Two aluminium bars meet in a 45 degree mitre at each top corner of a fireplace surround, and this part holds them square and closed. Inside each bar, measured from its outer edge and front, is a pocket from 1.6 to 27.4 mm wide. Its front wall's inner face is 3 mm deep; behind it, ribs 3.4 mm wide along both edges start 7 mm deep. A rear lip, 33.4 mm deep, covers the first 15 mm of the width. Once the joined bars are slid over the surround's sheet panels, these lie across the pocket, about 14 mm deep. The joint carries only handling loads, gets warm, must come apart again, and may show nothing from the front. Each surround has two such corners; 2,000 surrounds are built a year.

A flat angle that slides into both pockets locates the corner without machining the bars. It is 3 mm S235, laser-cut, tapped and zinc-plated. Each leg reaches to 70 mm from the corner and is 24.6 mm wide, with 0.6 mm clear at each edge.

One M3 set screw in each leg, 50 mm from the corner, pushes on the pocket's front wall and forces the angle back against the ribs. That clamps the bar without a hole in it. The 4 mm pocket leaves 1 mm for the screw to cross, and 3 mm of plate gives an M3 thread six turns.

The screws sit 14.5 mm in, midway between the ribs. The rear lip just covers that line, so they are turned with the short arm of a hexagon key, in the 26 mm behind the angle, while the bars are off the panels.

CAD program (CadQuery, mm):

```python
"""Trim bracket, as it sits in the top right corner seen from the front.

x = z = 0 is the outer corner of the bars. y = 0 is the angle's back, which
lies on the ribs 7 mm behind the bars' front; -Y points to the front.
"""

import cadquery as cq

DUCT = 3
TRIM_W = 29
ANGLE_L, ANGLE_IN, SET_SCREWS = 70, 2.2, [(-14.5, -50), (-50, -14.5)]

side = ANGLE_L - ANGLE_IN
bracket = (
    cq.Workplane("XZ")
    .moveTo(-ANGLE_L, -ANGLE_L)
    .rect(side, side, centered=False)
    .extrude(DUCT)
    .edges("|Y")
    .fillet(2)
)

# Inner corner, leaving the two legs of the angle
notch = 2 * ANGLE_L + ANGLE_IN - TRIM_W
bracket = bracket.cut(
    cq.Workplane("XZ")
    .moveTo(-2 * ANGLE_L, -2 * ANGLE_L)
    .rect(notch, notch, centered=False)
    .extrude(DUCT)
)

bracket = bracket.cut(
    cq.Workplane("XZ").pushPoints(SET_SCREWS).circle(3 / 2).extrude(DUCT)  # M3
)

result = bracket
```
